In a track tensioner, an M16 screw pushes the idler wheel aft. This part anchors the screw between two frame plates and lets it follow the idler.

- Datum: the rocking axis, at the middle between the plates.
- The plates are 6 mm thick with inner faces 40.6 mm apart, and each has a round hole of 26.4 mm on the axis.
- The screw crosses the axis at right angles. It is reset by turning as the track wears.
- A 40 mm washer and a nut on the screw tighten against the part's front side, between the plates.
- The screw rocks through about 10° as the wheels move.
- Thrust along the screw: up to 3 kN, forward.
- Mud and water; grease is allowed.
- 24 needed a year.

A round bar through both plates is pivot and nut in one. I saw 26 mm bright C45 bar to 52.6 mm, flush with the plates' outer faces. It turns, greased, with 0.4 mm of play in the holes, and bears on them with 3000/(2 × 26 × 6) = 10 MPa.

The M16 thread runs right through the middle. That is the weakest section: as a beam between the plates, with the thrust at its centre, it sees about 110 MPa, well within C45.

A washer can't seat on a round bar, so I mill a flat 9 mm from the axis, only between the plates; the ends stay round to turn in their holes. 22 mm of thread is left, 19 mm of it full all round, since the back of the bar is round. The washer, 40 mm across in a 40.6 mm gap, also stops the block from sliding out sideways. Zinc plating protects it.

CAD program (build123d, mm):

```python
"""Jack block."""

from functools import cache
from build123d import *

BEAM_GAP = 40.6
BEAM_T = 6
BEAM_OUT = BEAM_GAP / 2 + BEAM_T
JACK_BLOCK = (26, 9)
JACK_THREAD = 16


def outline(corners):
    """A face through corners (x, y); a third number rounds the corner or, if negative, chamfers it."""
    if sum(a[0] * b[1] - a[1] * b[0] for a, b in zip(corners, corners[1:] + corners[:1])) < 0:
        corners = corners[::-1]
    with BuildSketch() as sketch:
        Polygon(*[c[:2] for c in corners], align=None)
        for x, y, size in (c for c in corners if len(c) > 2 and c[2]):
            corner = sketch.vertices().sort_by_distance((x, y, 0))[0]
            fillet(corner, size) if size > 0 else chamfer(corner, -size)
    return sketch.sketch


def slab(shape, z0, z1, plane=Plane.XY, mode=Mode.ADD):
    """Extrudes a sketch, or a list of corners, from z0 to z1 over a plane."""
    shape = outline(shape) if isinstance(shape, list) else shape
    extrude(plane.offset(z0) * shape, amount=z1 - z0, dir=plane.z_dir, mode=mode)


def pins(spots, d, z0, z1, plane=Plane.XY, mode=Mode.ADD):
    with BuildSketch() as sketch:
        with Locations(*spots):
            Circle(d / 2)
    slab(sketch.sketch, z0, z1, plane, mode)


def holes(spots, d, z0=-50, z1=50, plane=Plane.XY):
    pins(spots, d, z0, z1, plane, Mode.SUBTRACT)


def block(x0, x1, y0, y1, z0, z1, r=0, plane=Plane.XY, mode=Mode.ADD):
    slab([(x0, y0, r), (x1, y0, r), (x1, y1, r), (x0, y1, r)], z0, z1, plane, mode)


O = [(0, 0)]
TOWARD_Y = Plane((0, 0, 0), (0, 0, 1), (0, 1, 0))  # sketch (z, x), height y


@cache
def make_jack_block():
    """It rocks, greased, in the two frame plates; the washer on its flat keeps it from sliding out. y is the rocking axis, and z points aft along the screw."""
    d, flat = JACK_BLOCK
    with BuildPart() as jack:
        pins(O, d, -BEAM_OUT, BEAM_OUT, TOWARD_Y)
        block(-d, d, -BEAM_GAP / 2, BEAM_GAP / 2, -d, -flat, mode=Mode.SUBTRACT)
        holes(O, JACK_THREAD)
    return jack.part


result = make_jack_block()
```
